Vapour from the cooling coil under two ice cream hoppers returns to a small condensing unit on the cabinet's floor, in the next bay. Design the pipe between them.

Origin at the end of the coil's outlet; x to the right, y rearward, z up, in mm.
- Coil outlet: copper tube 8 outside, pointing rearward, ending at (0, 0, 0).
- Unit's stub: copper tube 8 outside, pointing rearward, ending at (319, 65, -839).
- A belt drive to the left reaches back to y = 66; a fan's guard begins at y = 175.
- Frame members and a partition close the way between the bays, from x = 106 to 147, everywhere above z = -722.
- 9 mm of foam will be put round the pipe afterwards.

R134a at up to 15 bar. The pipe goes in from behind, after both ends are in place. 180 needed yearly.

Both stubs point rearward, so the pipe can be pushed onto them from behind in one movement. Copper tube of 10 x 0.9 mm has an 8.2 mm bore and slips 20 mm over each 8 mm stub, ready for brazing without fittings.

The route has four legs: back to y = 110, down 839 mm, across 319 mm and forward onto the unit's stub. With foam it is 28 mm thick and fills y = 96 to 124, clear of both belt drive and fan. The crossing at z = -839 passes about 100 mm under the frame members.

Three square bends take it there, all with a 25 mm centre-line radius, so the bender is set once. The last leg keeps 40 mm straight, twice the lap. The whole pipe is one length of about 1.32 m, and only its ends can leak. At 15 bar the wall stress is 1.5 x 8.2 / 1.8 = 7 MPa.

The model, in build123d:

```python
"""Hopper suction line. Its origin is the pipe's end on the coil outlet, at (0, -20, 0) in the brief."""

import math
from functools import cache
from build123d import *

BOTH = (-1, 1)
DOOR_Z = 140
DOOR_GAP = 2
SERVING = (319, 984.5, 260, 227)
TUBE = 40
FRAME_Z = DOOR_Z - DOOR_GAP
FLOOR_T = 3
FLOOR_TOP = FRAME_Z + TUBE + FLOOR_T
FREEZER_X = SERVING[0]
AXIS_Z = 1165
SPAN = 65  # each cylinder from the middle, and the gears' centre distance
CYLINDER_D = 80
COIL_TUBE = 8
COIL_PITCH = 13
COIL_TURNS = 20.5
COIL_Y = 245
COIL_TAIL = 105
COIL_R = (CYLINDER_D + COIL_TUBE) / 2 + 0.05
HOPPER_Z = 1374
CHILL_TUBE = 6
CHILL_X = (46, 88, 172, 214)
CHILL_Y = (255, 500, 540)
CHILL_PLATE_T, SOLDER = 0.8, 0.05
CHILL_Z = HOPPER_Z - CHILL_PLATE_T - SOLDER - CHILL_TUBE / 2
COMPRESSOR_Y = 400
SEPARATOR_X = 100
CONDENSER_Y = 930
HOPPER_UNIT_X = 770
HOPPER_UNIT_Y = 800
LINE_D, LINE_WALL, LINE_BEND, LINE_LAP, STUB_D = 10, 0.9, 25, 20, 8
SUCTION_TAIL_L = 135
HEADER_SEAT = 45
DISCHARGE_H, SUCTION_H, INLET, OUTLET = 360, 350, (-220, 40, 490), (-259, -30, 120)  # stub ends above the floor plate
VALVE_L, SOLENOID_L, DRIER_L, TEE_BODY, TEE_DROP = 70, 100, 110, 8, 35
CHILL_TAIL = 65
ELBOW_DROP = 55
ELBOW_L = 190
UNIT_STUBS = ((40, -45, 250, STUB_D), (-100, -45, 300, CHILL_TUBE))  # the ends of the hopper unit's suction and liquid stubs, which point back, and their diameters


def rounded_path(points, closed=False, radius=0):
    """Lines through the points, with an arc at each corner; a point is (place, radius) or takes the common radius."""
    points = [(Vector(p[0]), p[1]) if isinstance(p[0], tuple) else (Vector(p), radius) for p in points]
    turns = []
    for k, (p, r) in enumerate(points):
        if r and (closed or 0 < k < len(points) - 1):
            a, b = (points[k - 1][0] - p).normalized(), (points[(k + 1) % len(points)][0] - p).normalized()
            half = math.radians(a.get_angle(b)) / 2
            turns.append((p + a * (r / math.tan(half)), p + (a + b).normalized() * (r / math.sin(half) - r), p + b * (r / math.tan(half))))
        else:
            turns.append((p, None, p))
    edges = []
    for k, (start, middle, end) in enumerate(turns):
        if middle is not None:
            edges.append(Edge.make_three_point_arc(start, middle, end))
        following = turns[(k + 1) % len(turns)][0]
        if (closed or k < len(turns) - 1) and (following - end).length > 1e-6:
            edges.append(Edge.make_line(end, following))
    return Wire(edges)


def swept(path, d, wall=0, mode=Mode.ADD):
    """Rod or tube along a path."""
    start = Plane(path @ 0, z_dir=path % 0)
    sweep(Face(Wire.make_circle(d / 2, start), [Wire.make_circle(d / 2 - wall, start)] if wall else None), path, mode=mode)


CYLINDER_X = [FREEZER_X + s * SPAN for s in BOTH]
COIL_TAILS = [(x + s * COIL_R, COIL_Y + COIL_PITCH * COIL_TURNS * (s > 0)) for x in CYLINDER_X for s in BOTH]  # in, out, in, out
TAIL_Z = AXIS_Z - COIL_TAIL
SUCTION_X, SUCTION_Y = COIL_TAILS[3]
COMPRESSOR_X = SUCTION_X - SEPARATOR_X
ELBOWS = [(FREEZER_X + s * CHILL_X[2], CHILL_Y[1], CHILL_Z - CHILL_TAIL + LINE_LAP) for s in BOTH]
CHILL_IN, CHILL_OUT = [(x, y + ELBOW_L, z - ELBOW_DROP) for x, y, z in ELBOWS]
FEED_TEE = (COIL_TAILS[0][0] + SPAN, COIL_Y, TAIL_Z - VALVE_L - SOLENOID_L - TEE_DROP)
SUCTION_Z = TAIL_Z - HEADER_SEAT - SUCTION_TAIL_L
INLET_AT, OUTLET_AT = [(FREEZER_X + x, CONDENSER_Y + y, FLOOR_TOP + z - LINE_LAP) for x, y, z in (INLET, OUTLET)]
UNIT_IN, UNIT_OUT = [(HOPPER_UNIT_X + x, HOPPER_UNIT_Y + y - LINE_LAP, FLOOR_TOP + z) for x, y, z, _ in UNIT_STUBS]
LINES = {  # each slips over a stub at both ends, and both stubs point the same way
    "Discharge line": [(COMPRESSOR_X, COMPRESSOR_Y, FLOOR_TOP + DISCHARGE_H - LINE_LAP), (COMPRESSOR_X, COMPRESSOR_Y, 720), (INLET_AT[0], COMPRESSOR_Y, 720), (*INLET_AT[:2], 720), INLET_AT],
    "Liquid line": [OUTLET_AT, (*OUTLET_AT[:2], 1020), (OUTLET_AT[0], 340, 1020), (FEED_TEE[0], 340, 1020), (*FEED_TEE[:2], 1020), (*FEED_TEE[:2], FEED_TEE[2] + TEE_BODY + DRIER_L)],
    "Hopper suction line": [(CHILL_OUT[0], CHILL_OUT[1] - LINE_LAP, CHILL_OUT[2]), (CHILL_OUT[0], 800, CHILL_OUT[2]), (CHILL_OUT[0], 800, UNIT_IN[2]), (UNIT_IN[0], 800, UNIT_IN[2]), UNIT_IN],
    "Hopper liquid line": [(CHILL_IN[0], CHILL_IN[1] + VALVE_L - LINE_LAP, CHILL_IN[2]), (CHILL_IN[0], 830, CHILL_IN[2]), (570, 830, CHILL_IN[2]), (570, 830, UNIT_OUT[2]),
                           (UNIT_OUT[0], 830, UNIT_OUT[2]), UNIT_OUT],
    # the block is lowered into this one
    "Suction line": [(SUCTION_X, COMPRESSOR_Y, FLOOR_TOP + SUCTION_H - LINE_LAP), (SUCTION_X, COMPRESSOR_Y, SUCTION_Z - 35 - SUCTION_Y + COMPRESSOR_Y), (SUCTION_X, SUCTION_Y, SUCTION_Z - 35),
                     (SUCTION_X, SUCTION_Y, SUCTION_Z + LINE_LAP)],
    # these are brazed to the block before it is foamed
    "Branch line": [(TEE_BODY, 0, 0), (SPAN, 0, 0), (SPAN, 0, TEE_DROP + LINE_LAP)],
    "Suction branch": [(SUCTION_X - LINE_D, SUCTION_Y, TAIL_Z - TEE_DROP), (*COIL_TAILS[1], TAIL_Z - TEE_DROP), (*COIL_TAILS[1], TAIL_Z + LINE_LAP)],
    "Hopper elbow": [(0, 0, 0), (0, 0, -ELBOW_DROP), (0, ELBOW_L, -ELBOW_DROP)]}


def route(points, bend=LINE_BEND):
    """The middle line of a tube, from its own first end."""
    return rounded_path([tuple(Vector(p) - Vector(points[0])) for p in points], radius=bend)


def copper_line(name, d=LINE_D, bend=LINE_BEND):
    with BuildPart() as part:
        swept(route(LINES[name], bend), d, LINE_WALL)
    return part.part


@cache
def make_hopper_suction_line():
    return copper_line("Hopper suction line")


result = make_hopper_suction_line()
```
